- Middle-stage wheel of a three-stage gear unit: it takes power from a 26-tooth pinion and turns its shaft at 224 rpm, either way, without pause.
- Ratio 55/26. Pinion: module 2, 20 degrees, helix 15 degrees left-hand, axis 83.86 mm away.
- Datum: the rear face of a spacer, 43 mm across, against which the wheel is pushed from behind. The pinion's teeth run from 8 to 39 mm behind it.
- Shaft: 32.05 mm up to 23 mm behind the datum, then 31.97 mm. Key 10 x 8 x 28 mm, 3 mm proud, its middle at 17 mm. A circlip sits at 34 mm.
- Room: a bearing boss with a 62 mm bore ends 3 mm behind the datum. From 39 mm on, another wheel comes within 27 mm of the axis.
- Torque 307 Nm. The lower half runs in oil.
- 3,000 a year; quiet running earns nothing.

With 307 Nm at a pitch radius of 56.9 mm, the teeth carry 5.4 kN. The wheel is forged from 20MnCr5, turned, hobbed and case-hardened. Grinding the flanks would buy only quietness, so they stay as hardened. Each tooth is 0.1 mm thinner to leave room for distortion.

It has 55 right-hand teeth. The rim is 24 mm wide, from 8 to 32 mm behind the datum: clear of the bearing boss and wholly within the pinion's length.

The hub fills the 34 mm between spacer and circlip. The key alone would bear 307 Nm / 16 mm = 19 kN on 18 x 3 mm, or 355 MPa, so the 32 mm bore is also a press fit of 0.05 mm. Hardening can distort the bore by as much as that, so it is ground to 32 H7 afterwards. A 1.5 mm lead-in starts it. Over the keyway the 50 mm hub keeps 5.7 mm.

Between hub and rim the web is 10 mm thick, which saves steel. The recesses have 7 degrees of draft to leave the die.

CAD program (build123d, mm):

```python
"""Second wheel."""

import math
from collections import namedtuple
from build123d import *

STAGE_2 = (2, 26, 55, 0)
HELIX, PRESSURE_ANGLE = 15, 20
THINNING = 0.05
HUB_KEY = (10, 8, 28, 5, 3.3)
Wheel = namedtuple("Wheel", "stage hand bore key hub_d hub rim web")
SECOND_WHEEL = Wheel(STAGE_2, 1, 32, HUB_KEY, 50, (164, 198), (172, 196), 10)
RIM, LEAD_IN, FORGE_DRAFT, FORGE_STOCK = 12, 1.5, (7, 5), 1.5  # rim under the pitch circle; draft inside and outside


def polar(radius, angle):
    return radius * math.cos(math.radians(angle)), radius * math.sin(math.radians(angle))


def pitch_r(module, teeth):
    return module * teeth / 2 / math.cos(math.radians(HELIX))


def tip_d(module, teeth, shift):
    return 2 * (pitch_r(module, teeth) + module * (1 + shift))


def root_d(module, teeth, shift):
    return tip_d(module, teeth, shift) - 4.5 * module


LOW = (Align.CENTER, Align.CENTER, Align.MIN)


def turned(profile, rounds=()):
    """A body of revolution about z through (r, z) points; rounds are (index, radius)."""
    with BuildPart() as body:
        with BuildSketch(Plane.XZ) as section:
            Polygon(*profile, align=None)
            for index, radius in rounds:
                fillet(section.vertices().sort_by_distance(profile[index])[0], radius)
        revolve(axis=Axis.Z)
    return body.part


def drafted(outline, height, draft, place=Location(), edge=0):
    """An outline raised with draft, its top edge rounded."""
    with BuildPart() as body:
        extrude(outline.face(), amount=height, taper=draft)
        if edge:
            fillet(body.edges().group_by(Axis.Z)[-1], edge)
    return place * body.part


def rod(d, start, end):
    return turned([(0, start), (d / 2, start), (d / 2, end), (0, end)])


def twist(module, teeth, hand, length):
    return hand * math.degrees(length * math.tan(math.radians(HELIX)) / pitch_r(module, teeth))


def toothed(module, teeth, shift, hand, width):
    """A helical involute gear from z = 0, where a tooth stands on the x axis."""
    pressure = math.tan(math.radians(PRESSURE_ANGLE))
    alpha = math.atan(pressure / math.cos(math.radians(HELIX)))
    base, root, tip = pitch_r(module, teeth) * math.cos(alpha), root_d(module, teeth, shift) / 2, tip_d(module, teeth, shift) / 2
    at_base = (math.pi / 2 + 2 * shift * pressure - THINNING) / teeth + math.tan(alpha) - alpha
    radii = [root + (tip - root) * k / 6 for k in range(7)]
    flank = [(r, math.degrees(at_base - math.tan(a) + a)) for r in radii for a in [math.acos(min(base / r, 1))]]
    with BuildLine() as tooth:
        rising, falling = Spline(*[polar(r, -half) for r, half in flank]), Spline(*[polar(r, half) for r, half in flank[::-1]])
        ThreePointArc(rising @ 1, (tip, 0), falling @ 0)
        Line(falling @ 1, polar(root, 360 / teeth - flank[0][1]))
    section = Face(Wire([edge.rotate(Axis.Z, 360 * k / teeth) for k in range(teeth) for edge in tooth.edges()]))
    return Solid.extrude_linear_with_rotation(section, (0, 0, 0), (0, 0, width), twist(module, teeth, hand, width))


def keyed_outline(d, key):
    with BuildSketch() as outline:
        Circle(d / 2)
        Rectangle(d / 2 + key[4], key[0], align=(Align.MIN, Align.CENTER))
    return outline.sketch


def keyed_bore(d, key, start, end):
    return drafted(keyed_outline(d, key), end - start, 0, Pos(0, 0, start))


def wheel_forging(wheel):
    """Hub, web and rim as they leave the die; z = 0 at the hub's finished front face."""
    (module, _, teeth, shift), _, _, _, hub, (start, end), (front, back), web = wheel
    stock, middle = FORGE_STOCK, (front + back) / 2 - start
    slope, outer_slope = [math.tan(math.radians(angle)) for angle in FORGE_DRAFT]
    outer, inner = tip_d(module, teeth, -shift) / 2 + stock, pitch_r(module, teeth) - RIM
    sides = []
    for way, hub_face, rim_face in ((-1, -stock, front - start - stock), (1, end - start + stock, back - start + stock)):
        floor = middle + way * web / 2
        sides.append([(0, hub_face), (hub / 2, hub_face), (hub / 2 + slope * abs(hub_face - floor), floor),
                      (inner - slope * abs(rim_face - floor), floor), (inner, rim_face), (outer, rim_face)])
    profile = [*sides[0], (outer + outer_slope * (back - front + 2 * stock) / 2, middle), *sides[1][::-1]]
    return turned(profile, [(k, 4) for k in (2, 3, 9, 10)] + [(k, 2) for k in (1, 4, 5, 7, 8, 11)])


wheel = SECOND_WHEEL

(module, _, teeth, shift), hand, bore, key, hub, (start, end), (front, back), _ = wheel
length, rim, between = end - start, root_d(module, teeth, -shift) - 2, hub / 2 + 15
with BuildPart() as part:
    add(wheel_forging(wheel))
    add(turned([(0, 0), (between, 0), (between + 2, front - start), (rim / 2 + 0.5, front - start), (rim / 2 + 0.5, back - start),
                (between + 2, back - start), (between, length), (0, length)]), mode=Mode.INTERSECT)
    add(keyed_bore(bore, key, 0, length), mode=Mode.SUBTRACT)
    Cone(bore / 2 + LEAD_IN, bore / 2 - LEAD_IN, 2 * LEAD_IN, align=LOW, mode=Mode.SUBTRACT)
    add(Pos(0, 0, front - start) * (toothed(module, teeth, -shift, hand, back - front) - rod(rim, 0, back - front)))

result = part.part
```
